We need the bar along the top of one long side of a welded cabinet frame, 1,096 mm from corner to corner. It meets an end bar at right angles at each corner, with an upright below.

Measure x from its middle and depth from its outer side face. A panel flange and the deck lie on top, held by M5 screws 13 mm deep at x -528, -352, -38, 167 and 528. Two more M5 screws come 28 mm deep at x 215 and 510. An M10 stud passes through 14 mm deep at x -146.5, into a nut welded on from below.

Two cross beams, 40 mm high with tops 9 mm down, butt against the inside at x -450 to -410 and -220 to -180, ending 5 mm from the outer face. Allow 600 N downward at the second. Wash water may reach it. 200 a year.

The bar needs a flat top for screws, an upright face for the beams and free access from below for a nut. Angle steel gives all three; a closed tube would hide the nut.

I take S235 angle, 40 x 40 x 5 mm, sawn to 1,096 mm, with mitred ends that close the corners against the end bars. The 5 mm leg holds six turns of an M5 thread, so the deck screws need no nuts. The deepest screw row, at 28 mm, still has 12 mm of leg beyond it. The stud gets an 11 mm clearance hole.

Rolled angle of this size has a 6 mm fillet in its inner corner. It reaches 5 + 6 = 11 mm in from the outer face, and the stud's nut, 16 mm across flats, reaches back to 14 - 8 = 6 mm, so on the plain bar it would ride 5 mm onto the fillet and not sit flat. Before the nut is welded on, the fillet is therefore ground flush with both legs over 25 mm of the bar, centred on the stud, which takes 2% of the section there. The nut, a part of its own, is set with a flat toward the upright leg, and clears it by 6 - 5 = 1 mm. At the cross beams' top edges, 9 mm down, the fillet still stands 0.3 mm proud; the welder files those edges to suit.

With the ends taken as free to turn, 600 N at x -200 bends the bar by 600 x 0.348 x 0.748 / 1.096 = 142 N·m. On a section modulus of 1.9 cm³ that is 75 MPa. Paint keeps off the rust.

The model, in build123d:

```python
"""Right top rail."""

from math import cos, radians, sin
from build123d import *

BASE = (Align.CENTER, Align.CENTER, Align.MIN)
CORNER = (Align.MIN, Align.MIN)
SIDES = (-1, 1)
CLEAR = {4: 4.5, 5: 5.5, 6: 6.6, 8: 9, 10: 11, 14: 15.5}            # ISO 273 clearance holes
LENGTH = 1100
WIDTH = 640
PANEL_T = 1
PANEL_BEND_R = 1
LEG = 40
WEB = 5
ROOT_R, GROUND_L = 6, 25      # the rolled fillet in the inner corner, and the length ground free of it for the post's nut
FRAME_X = LENGTH / 2 - PANEL_T
TOP_X = FRAME_X - PANEL_BEND_R
SHEET_SCREW, SCREW_EDGE = 5, 15
CORNER_SCREW_X = 528      # clear of the rails' mitres
RIGHT_DECK_X = (-CORNER_SCREW_X, -352, -38, 167, CORNER_SCREW_X)
BOARD_X = -315
POST_ANGLES, POST_Y = (241, 61), 304
POST_R = POST_Y / sin(radians(POST_ANGLES[1]))
POST_THREAD = 10
BUST_Y = 85
TORSO_HALF = 182
RIGHT_RAIL_SCREW_X = (215, 510)
RAIL_SCREW_OUT = 23


def polar(radius, angle, x=0):
    return x + radius * cos(radians(angle)), radius * sin(radians(angle))


POSTS = [polar(POST_R, angle, BOARD_X) for angle in POST_ANGLES]
RIGHT_RAIL_Y = BUST_Y + TORSO_HALF
RIGHT_RAIL_SCREWS = [(x, RIGHT_RAIL_Y + RAIL_SCREW_OUT) for x in RIGHT_RAIL_SCREW_X]
RIGHT_TOP_HOLES = [*((-x, SCREW_EDGE, SHEET_SCREW) for x in RIGHT_DECK_X), *((-x, WIDTH / 2 - y, SHEET_SCREW) for x, y in RIGHT_RAIL_SCREWS),
                   (-POSTS[1][0], WIDTH / 2 - POST_Y, POST_THREAD)]


def angle_section(web):
    """Angle steel across X: its legs run along +Y and +Z from the axis."""
    with BuildSketch(Plane.YZ) as sketch:
        Rectangle(LEG, web, align=CORNER)
        Rectangle(web, LEG, align=CORNER)
        fillet(sketch.vertices().sort_by_distance((web, web))[0], ROOT_R)
    return sketch.sketch


def top_rail_holes(holes):
    """The top rails lie upside down; a post passes through, into a nut that is welded under the rail."""
    return [(-along, inset - PANEL_T - PANEL_BEND_R, thread if thread == SHEET_SCREW else CLEAR[thread]) for along, inset, thread in holes]


length = 2 * TOP_X
flat_holes = top_rail_holes(RIGHT_TOP_HOLES)
upright_holes = ()
mitred = True
web = WEB

with BuildPart() as bar:
    extrude(angle_section(web), length / 2, both=True)
    with Locations((POSTS[1][0], web, web)):      # ground flush with both legs, so that the post's nut sits flat
        Box(GROUND_L, LEG, LEG, align=(Align.CENTER, Align.MIN, Align.MIN), mode=Mode.SUBTRACT)
    if mitred:
        for s in SIDES:
            split(bisect_by=Plane((s * length / 2, 0, 0), z_dir=(-s, -1, 0)))
    for x, y, d in flat_holes:
        with Locations((x, y, 0)):      # the deck screws' holes just clip the fillet
            Cylinder(d / 2, web + ROOT_R, align=BASE, mode=Mode.SUBTRACT)
    for x, z, d in upright_holes:
        with Locations(Plane((x, 0, z), z_dir=(0, 1, 0))):
            Cylinder(d / 2, web, align=BASE, mode=Mode.SUBTRACT)

result = bar.part
```
